Positions run along the shaft from the point where the axes of its bevel gears cross.

- Job: in a robot's wrist, takes the drive from a bevel gear to a belt pulley.
- Gear: from 12 to 26 mm, bore 15 mm with an involute spline of 28 teeth, module 0.5.
- Ball bearings 15 × 24 × 5: from 26 to 31 and from 43 to 48 mm. Both are pressed on from the gear's end.
- Seal lip for 15 mm: between 39 and 42 mm. It parts grease from the dry belt case.
- Pulley: from 50 to 62 mm, bore 17 mm with an involute spline of 32 teeth, module 0.5.
- Torque 3.5 N m at peak, reversing; up to 5,400 rpm.
- 300 a year.

Strength is no issue here; fits and run-out are. The shaft is 50 mm long in C45, turned, splined, then hardened and ground on the journal, where the lip runs.

It steps up once, from 15 to 17 mm at 48 mm. That shoulder stops the outer bearing, and the larger end carries the pulley. The 17 mm spline can be cut straight through, since its roots lie above the 15 mm journal.

The 15 mm spline ends in the middle of the shaft. It runs on to 31 mm, under the first bearing, which sits on the ground tooth crests. Behind it a groove of 13.6 mm, from 31 to 37 mm, lets the cutter run out before the seal's track.

That groove is the thinnest section, and 3.5 N m gives only 7 MPa of shear in it. The shaft is blackened against rust.

The model, in FreeCAD:

```python
"""Short cross shaft."""

import math

import FreeCAD as App
import Part
from FreeCAD import Vector

LEAD_IN = 0.5
PLAY = 0.04  # comes off a spigot or shaft that slips into its bore
SNUG = 0.008  # interference of a bearing's ring under 30 across; the bearings are ordered with C3 play
SPLINE_TEETH, SPLINE_MODULE, SPLINE_ANGLE, SPLINE_SHIFT = {15: 28, 17: 32}, 0.5, 20, 0.8
SPLINE_DEPTH, SPLINE_RELIEF = 1.25 * SPLINE_MODULE, (0.7, 6)  # relief: depth, width
BEARINGS = {"6802": (15, 24, 5)}
PULLEY_WIDTH = 12
PULLEYS = {"wrist": (30, 17)}  # teeth, bore
MITRE_BACK = 26
MITRE_TOE = 12
CARTRIDGE_SEAT = 30  # from the apex of its mitre gear
CARTRIDGE_END = 18
INNER_BELT = 50  # near face of the pulley, from the wrist's middle
JOURNAL, HUB_SEAT = BEARINGS["6802"][0] + SNUG, BEARINGS["6802"][0] - PLAY / 2  # k5 under the bearings, f7 under gears and pulleys
PULLEY_SEAT = PULLEYS["wrist"][1] - PLAY / 2
JOURNAL_END = CARTRIDGE_SEAT + CARTRIDGE_END
SHAFT_END = INNER_BELT + PULLEY_WIDTH
GEAR_SPLINE = (15, MITRE_TOE, MITRE_BACK + BEARINGS["6802"][2])
SHORT_SHAFT_SPLINES = [GEAR_SPLINE, (PULLEYS["wrist"][1], JOURNAL_END, SHAFT_END)]


def polar(radius, angle):
    return radius * math.cos(math.radians(angle)), radius * math.sin(math.radians(angle))


def face_of(points):
    return Part.Face(Part.makePolygon(points + points[:1]))


def turned(points):
    """Revolves (radius, height) points about the z axis."""
    profile = face_of([Vector(r, 0, z) for r, z in points])
    return profile.revolve(Vector(0, 0, 0), Vector(0, 0, 1), 360)


def spline_outline(size, root, tip):
    """The shaft's teeth between two radii, with a gap on +x. The flanks are drawn as chords"""
    teeth, pressure = SPLINE_TEETH[size], math.radians(SPLINE_ANGLE)
    pitch = SPLINE_MODULE * teeth / 2

    def involute(r):
        a = math.acos(pitch * math.cos(pressure) / r)
        return math.tan(a) - a

    def half(r):
        return math.degrees((math.pi / 2 + 2 * SPLINE_SHIFT * math.tan(pressure)) / teeth + involute(pitch) - involute(r))

    return [polar(r, 360 * (k + 0.5) / teeth + side * half(r)) for k in range(teeth) for side, r in ((-1, root), (-1, tip), (1, tip), (1, root))]


def spline_gaps(size, low, high):
    points = spline_outline(size, size / 2 - SPLINE_DEPTH, size / 2 + PLAY)
    teeth = face_of([Vector(x, y, low) for x, y in points]).extrude(Vector(0, 0, high - low))
    return Part.makeCylinder(size, high - low, Vector(0, 0, low)).cut(teeth)


hub, journal, pulley = HUB_SEAT / 2, JOURNAL / 2, PULLEY_SEAT / 2
shaft = turned([
    (0, MITRE_TOE),
    (hub - LEAD_IN, MITRE_TOE),
    (hub, MITRE_TOE + LEAD_IN),
    (hub, MITRE_BACK),
    (journal, MITRE_BACK + LEAD_IN),
    (journal, JOURNAL_END),
    (pulley - LEAD_IN, JOURNAL_END),
    (pulley, JOURNAL_END + LEAD_IN),
    (pulley, SHAFT_END - LEAD_IN),
    (pulley - LEAD_IN, SHAFT_END),
    (0, SHAFT_END),
])

# The groove that the hob runs out into, where the gear's spline ends inside the journal
size, _, low = GEAR_SPLINE
bottom, high = size - 2 * SPLINE_RELIEF[0], low + SPLINE_RELIEF[1]
shaft = shaft.cut(turned([(bottom / 2, low), (bottom, low), (bottom, high), (bottom / 2, high)]))

for size, low, high in SHORT_SHAFT_SPLINES:
    shaft = shaft.cut(spline_gaps(size, low, high))

result = shaft
Part.show(result)
```
